This is the gold upper shell of a folding corkscrew's handle, 100,000 a year, handled wet. Datum: main rivet axis, x toward the tail, z toward the back. It slides down over a steel core 5.3 mm thick, with pin heads 0.3 mm proud on each side. The core carries the lever load. At the rivet each cheek holds a hard washer, 1.8 mm thick and 9 mm over six teeth, against about 30 N mm of turning, and outside it an 8 mm disc spring. An arm 9.7 mm wide inside swings round the head. Its sides flare to 13.7 mm apart inside where they fold beside the cover's flanks, from x = 23 to 29 and up to z = 5.6, so the cover must stay narrower than that there. A 3 mm pin crosses at (20, 3.4), and its 3.2 mm knurl passes through one cheek to grip the core. A 1.2 mm blade folds into the back as far as x = 32. The lower shell is glued on along a curved seam, with 1.6 mm pegs, 3 mm high, at x = 30 and 94, 4.6 mm either side of the middle. The handle may be 20 mm wide and end at x = 120.

The steel core takes the cork's load, so the cover only has to locate things, feel good and look gold. Moulded ABS suits that and takes bright plating, which a gold-tinted lacquer then seals.

The wall is 1.2 mm. It thickens to solid cheeks at the head and to bosses at the pegs, which reach in to guide the core with 0.1 mm beside the pin heads. These thick places may show sink marks.

The mould parts on the seam. The flanks have 2° of draft and the core's slot 0.6°. The washer seats, the step for the arm and the cross pin's holes face sideways, so each cheek needs a side core.

Plating covers every face, so the fits are open: 0.15 mm round the washers, 3.4 mm holes for the 3 mm pin, 1.8 mm holes for the pegs, and a slot about 2 mm wide for the blade.

The part in CadQuery (millimetres):

```python
"""Cover."""

import math
import cadquery as cq

WORM_AT = (20, 3.4)
PIN_BORE = 3.4
ROWS = [(-7, 5.8, -6, 6.2, None), (3, 6.1, -4.6, 8.7, None), (11, 6.3, -0.8, 10.6, None), (18, 6.4, -0.5, 11.9, -1.7), (23, 6.45, 0.2, 12.7, -2),
        (28, 6.55, 2.6, 13.4, -2.6), (32, 6.8, 5.1, 13.8, -0.2), (37, 7.2, 7.5, 14.2, 4.4), (43, 7.6, 8.9, 14.5, 7.2), (50, 8, 9.2, 14.6, 7.8),
        (60, 8.4, 8, 14.2, 6.5), (70, 8.8, 5.6, 13.3, 3.3), (80, 9, 2.8, 11.8, -0.7), (90, 8, 1.2, 9.7, -2.1), (98, 6, 1.5, 7.6, -1.2),
        (103, 4, 2.5, 6.1, 0.6), (106.5, 2.2, 3.5, 5.1, 2.4), (108.5, 0.8, 4.1, 4.6, 3.6)]
ROOF_FRONT, STEP_LINE, STEP_TAPER = 3.8, [(1.8, 7.6), (16.5, -0.9)], 15
WALL, FLANK_DRAFT, SLOT_DRAFT, HEAD_R, CHEEK_Y, CHEEK_END = 1.2, 2, 0.6, 5.7, 4.6, 23.5
BLADE_SLOT_W, BLADE_SLOT_END = 2.2, 33
PEG_D, PEG_H, PEG_PLAY, PEG_Y, PEGS_X, BOSS_L = 1.6, 3, 0.2, 4.6, (30, 94), 4  # pegs and seam are glued with epoxy, which holds on the plating
SLOT_PLAY, SEAT_PLAY = 0.1, 0.15  # a side: beside the spacer pins' heads, and round the washers
GAP = 1.3
PLATE_T = 2
PIN_HEAD_H = 0.3
WASHER_T, WASHER_D, WASHER_ROOT_D, WASHER_TEETH, WASHER_TOOTH_W = 1.8, 9, 7.5, 6, 2.2
DISC_D = 8
PLATE_OUT = GAP / 2 + PLATE_T
WASHER_OUT, SLOT_Y = PLATE_OUT + WASHER_T, PLATE_OUT + PIN_HEAD_H + SLOT_PLAY


def arch(x, half, widest, crown, full, skirt):
    """A section across x: drafted flanks from skirt beyond its widest line, and a crown that is fuller as full goes from 1 to 1.3."""
    way, lean = math.copysign(1, crown - widest), math.tan(math.radians(FLANK_DRAFT))
    rise = (crown - widest) * 0.8
    at = lambda side, z: (side * (half - lean * way * (z - widest)), z)
    spring, foot = crown - rise, widest - way * skirt
    poles = [at(-1, spring), at(-1, spring + full * rise), (0, spring + rise * (8 - 4 * full) / 3), at(1, spring + full * rise), at(1, spring)]
    return (
        cq.Workplane("YZ", origin=(x, 0, 0))
        .bezier(poles)
        .polyline([at(1, foot), at(-1, foot)], includeCurrent=True)
        .close()
        .val()
    )


def lofted(rows, full, skirt):
    """A solid through a section at each row, and one more on the curve between each two rows."""
    ends = [[2 * a - b for a, b in zip(*pair)] for pair in (rows[:2], rows[:-3:-1])]
    run = [ends[0], *rows, ends[1]]
    between = [[(9 * (b + c) - a - d) / 16 for a, b, c, d in zip(*run[k:k + 4])] for k in range(len(rows) - 1)]
    sections = [arch(*row, full, skirt) for row in sorted([*map(list, rows), *between])]
    return cq.Workplane(obj=cq.Solid.makeLoft(sections))


def slot(half, x0, x1, draft):
    """A prism along x, half wide at the worm pin's height; it widens downward by draft."""
    lean = math.tan(math.radians(draft))
    points = [(side * (half - lean * (z - WORM_AT[1])), z) for side, z in ((1, -8), (1, 16), (-1, 16), (-1, -8))]
    return cq.Workplane("YZ", origin=(x0, 0, 0)).polyline(points).close().extrude(x1 - x0)


def above_seam():
    """All that lies above the seam between cover and body, which runs on round the underside of the head."""
    chin = (HEAD_R * math.sin(math.radians(30)), -HEAD_R * math.cos(math.radians(30)))
    return (
        cq.Workplane("XZ")
        .moveTo(-HEAD_R, 0)
        .threePointArc((-chin[0], chin[1]), chin)
        .spline([*[(x, z) for x, _, z, _, _ in ROWS[2:]], (112, 4.5)], includeCurrent=True)
        .polyline([(130, 4.5), (130, 35), (-25, 35), (-25, 0)], includeCurrent=True)
        .close()
        .extrude(30, both=True)
    )


def cover_skin():
    return lofted([row[:4] for row in ROWS], 1.2, 2)


def cover_room():
    """The cover's inside: cheeks and bosses stand in to the core plates, and the blade's slot opens the roof."""
    room = lofted([(x, half - WALL, seam, top - WALL) for x, half, seam, top, _ in ROWS[:-2]], 1.25, 3)
    lean = 22 * math.tan(math.radians(SLOT_DRAFT))
    for x0, x1 in [(-10, CHEEK_END), *[(x - BOSS_L / 2, x + BOSS_L / 2) for x in PEGS_X]]:
        block = (
            cq.Workplane("XZ")
            .polyline([(x0 + lean, -7), (x1 - lean, -7), (x1, 15), (x0, 15)])
            .close()
            .extrude(12, both=True)
        )
        room = room.cut(block.cut(slot(SLOT_Y, -12, 110, SLOT_DRAFT)))
    groove = slot(BLADE_SLOT_W / 2, 0, BLADE_SLOT_END, SLOT_DRAFT).faces(">X").edges("not |Y").fillet(0.9)
    return (
        room.union(groove)
        .union(slot(SLOT_Y, -8, ROOF_FRONT + 0.2, SLOT_DRAFT))
        .union(pegs(PEG_PLAY))
    )


def pegs(play=0):
    """The body's pegs, or with play the cover's holes for them."""
    posts = cq.Workplane("XY")
    above = above_seam().val()
    for x in PEGS_X:
        upright = cq.Edge.makeLine(cq.Vector(x, PEG_Y, -20), cq.Vector(x, PEG_Y, 30))
        seam = min(v.Z for v in upright.intersect(above).Vertices())
        posts = posts.add(
            cq.Workplane("XY", origin=(x, 0, seam - 1))
            .pushPoints([(0, PEG_Y), (0, -PEG_Y)])
            .circle((PEG_D + play) / 2)
            .extrude(PEG_H + 1 + 2 * play)
        )
    return posts


def before_head():
    """What lies in front of the head's round and the roof."""
    head = cq.Workplane("XZ").circle(HEAD_R).extrude(13, both=True)
    return (
        cq.Workplane("XZ")
        .polyline([(-12, 0), (ROOF_FRONT - 0.6, 0), (ROOF_FRONT + 0.4, 17), (-12, 17)])
        .close()
        .extrude(12, both=True)
        .cut(head)
    )


def side_core():
    """What the near side of the cover lacks: the step for the arm, the seats of washer and disc spring, and the worm pin's hole."""
    (x0, z0), (x1, z1) = STEP_LINE
    outline = [(-9, z0), (-9, -8), (x1, -8), (x1, z1), (x0, z0)]
    inner = cq.Workplane("XZ", origin=(0, -CHEEK_Y, 0)).polyline(outline).close().val()
    outer = (
        cq.Workplane("XZ", origin=(0, -CHEEK_Y - 4, 0))
        .polyline(outline)
        .close()
        .offset2D(4 * math.tan(math.radians(STEP_TAPER)), "intersection")
        .val()
    )
    step = cq.Workplane(obj=cq.Solid.makeLoft([inner, outer], True))

    seat_at = (0, 0.3 - SLOT_Y, 0)
    teeth = (
        cq.Workplane("XZ", origin=seat_at)
        .polarArray(WASHER_D / 2 - 1, 0, 360, WASHER_TEETH)
        .rect(2 + 2 * SEAT_PLAY, WASHER_TOOTH_W + 2 * SEAT_PLAY)
        .extrude(5)
        .edges("|Y")
        .fillet(0.7)
    )
    washer = cq.Workplane("XZ", origin=seat_at).circle(WASHER_ROOT_D / 2 + SEAT_PLAY).extrude(5).union(teeth)
    pin = cq.Workplane("XZ", origin=seat_at).moveTo(*WORM_AT).circle(PIN_BORE / 2).extrude(5)
    disc = cq.Workplane("XZ", origin=(0, SEAT_PLAY - WASHER_OUT, 0)).circle(DISC_D / 2 + SEAT_PLAY).extrude(3)
    return step.union(washer).union(pin).union(disc)


core = side_core()
cover = (
    cover_skin()
    .cut(cover_room())
    .intersect(above_seam())
    .cut(before_head())
    .cut(core)
    .cut(core.mirror("XZ"))
)

result = cover
```
